At its undriven end, a robot's sweeping roller needs a stub to turn on. Measure z outward from the end of the roller's core, in mm.

The ABS core is 16 across, with a bore that is 9 at its mouth, narrows inward by 0.55° a side and is open for more than 10. A nylon bearing block faces it at z 6; its blind bore is 4.25 across and ends at z 13. A felt ring, 7 x 15 and 0.6 thick, lies against the block and keeps hair out, though some will creep past.

The roller turns at 1,200 rpm. In a jam at this end the stub takes 6.3 N sideways, from 0.12 N m at the roller's 19 mm radius. Nothing turns the core from this side. The stub stays in the core when the roller is taken out for cleaning. Quantity: 50,000 a year.

Acetal runs well against the nylon block and is stiff enough for a small journal, so no steel pin is needed. The plug is moulded in one piece.

A spigot 8 mm long and 9.08 mm across presses into the 9 mm bore. This end carries no torque, so it has no key.

Outside, a collar continues the core's 16 mm outline up to the felt. It is hollow: between its 13 mm inside and the 6.8 mm hub lies a ring-shaped pocket, where hair that passes the felt can gather before it reaches the bearing.

The journal is 4 mm across and 6.9 mm long, and ends 0.2 mm short of the bore's floor. A jam bends it with 6.3 N x 3.5 mm over 6.3 mm³, or 3.5 MPa. Spigot and hub are cored, which keeps the walls even.

CAD program (CadQuery, mm):

```python
"""Idle plug. Its collar carries on the core's outline; hair that creeps past the felt gathers in its hollow."""

from math import radians, tan

import cadquery as cq

THIN = 1.5
DRAFT, TALL_DRAFT = 1.0, 0.55
CORE_D = 16
CORE_BORE = 9
IDLE_COLLAR = 4
PLUG_FLANGE = 1.3


def disc(d, z0, z1, draft):
    """The disc drawn from z0 to z1; it narrows by the draft on the way."""
    height = abs(z1 - z0)
    end = d / 2 - height * tan(radians(draft))
    return cq.Workplane(
        obj=cq.Solid.makeCone(d / 2, end, height, cq.Vector(0, 0, z0), cq.Vector(0, 0, z1 - z0))
    )


def core_plug():
    """z = 0 is the end of the core."""
    return (
        cq.Workplane("XY")
        .circle(CORE_D / 2)
        .extrude(PLUG_FLANGE)
        .union(disc(CORE_BORE + 0.08, 0, -8, TALL_DRAFT))
        .cut(disc(CORE_BORE - 3.6, -8, -0.7, DRAFT))
    )


face = IDLE_COLLAR + PLUG_FLANGE
collar = disc(CORE_D, PLUG_FLANGE, face, TALL_DRAFT).cut(
    disc(CORE_D - 2 * THIN, PLUG_FLANGE, face, -TALL_DRAFT)
)

# the pin, with its tip chamfered
z0, z1, tip = face + 0.6, face + 7.5, 0.4
slope = tan(radians(TALL_DRAFT))
pin = (
    cq.Workplane("XZ")
    .polyline(
        [
            (0, z0),
            (2, z0),
            (2 - (z1 - tip - z0) * slope, z1 - tip),
            (2 - (z1 - z0) * slope - tip, z1),
            (0, z1),
        ]
    )
    .close()
    .revolve(360, (0, 0), (0, 1))
)

result = (
    core_plug()
    .union(collar)
    .union(disc(6.8, PLUG_FLANGE, face + 0.6, TALL_DRAFT))
    .union(pin)
    .cut(disc(3.2, -1, face - 1.2, DRAFT))
)
```
